- Job: hold a quadcopter's plastic canopy above the frame's lower plate, one post at the nose and one at the tail.
- Datum: the plate's top face. The post stands on it over a 3.2 mm hole, and an M3x8 button screw comes up through the 2 mm plate.
- The canopy's boss ends 24 mm above the datum. It has an M3 insert 5 mm long in a hole at least 13 mm deep.
- The post is fitted to the canopy first, then the canopy is lowered on the frame.
- Load: the canopy weighs under 80 g; a 13 g landing puts about 5 N on each post.
- Outdoors, dry.
- 2,000 a year.

A slim round piece with a thread at each end is bar work, so I turn it from 6061 aluminium. The body is 24 mm long, plate to boss, and 4.6 mm thick, which leaves a shoulder round the stud to seat against the insert.

The M3 stud is 6 mm long: it fills the 5 mm insert and stops short of the hole's floor. A relief groove 2.2 mm across lets the thread run out and the shoulder seat. It is the weakest section, and 5 N over 3.8 mm² is only 1.3 MPa.

The foot is 6 mm across, for wall round its own M3 thread. That thread is 8 mm deep, and the screw enters by 6. Two milled flats, 5 mm apart, take a spanner while the stud is tightened in the canopy.

The part in OpenSCAD (millimetres):

```openscad
// Canopy post.

$fn = 96;
eps = 0.01;

M3 = 3;
ARM_Z = 215;
PLATE_T = 1.5;
LOWER_T = 2;  // the lower plate carries the legs
PLATE_GAP = 21;
LOWER_Z = ARM_Z - PLATE_GAP / 2 - LOWER_T;  // undersides of the plates
UPPER_Z = ARM_Z + PLATE_GAP / 2;
PILLAR_THREAD = 8;
CANOPY_Z = UPPER_Z + PLATE_T + 0.5;
POST_D = 4;
POST_FOOT_D = 6;
POST_FOOT_H = 7;
POST_FLATS = 5;
POST_STUD = 6;
POST_RELIEF = [2.2, 1.1];  // diameter, height
POST_L = CANOPY_Z + 1 - LOWER_Z - LOWER_T;

// section (radius, z) to revolve about z
POST_PROFILE = [
    [0, 0],
    [POST_FOOT_D / 2 - 0.3, 0],
    [POST_FOOT_D / 2, 0.3],
    [POST_FOOT_D / 2, POST_FOOT_H - 3],
    [POST_D / 2 + 0.3, POST_FOOT_H],
    [POST_D / 2 + 0.3, POST_L],
    [POST_RELIEF[0] / 2, POST_L],
    [POST_RELIEF[0] / 2, POST_L + POST_RELIEF[1]],
    [M3 / 2, POST_L + POST_RELIEF[1]],
    [M3 / 2, POST_L + POST_STUD - 0.4],
    [M3 / 2 - 0.4, POST_L + POST_STUD],
    [0, POST_L + POST_STUD]
];

module post() {
    difference() {
        rotate_extrude() polygon(POST_PROFILE);

        for (side = [-1, 1])  // for a spanner
            translate([side * (POST_FLATS + 2) / 2 - 1, -POST_FOOT_D / 2, -eps])
                cube([2, POST_FOOT_D, POST_FOOT_H + eps]);

        // threaded hole and its tapping drill
        translate([0, 0, -eps]) {
            cylinder(d = M3, h = PILLAR_THREAD + eps);
            cylinder(d = M3 - 0.5, h = PILLAR_THREAD + 1.5 + eps);
        }
    }
}

post();
```
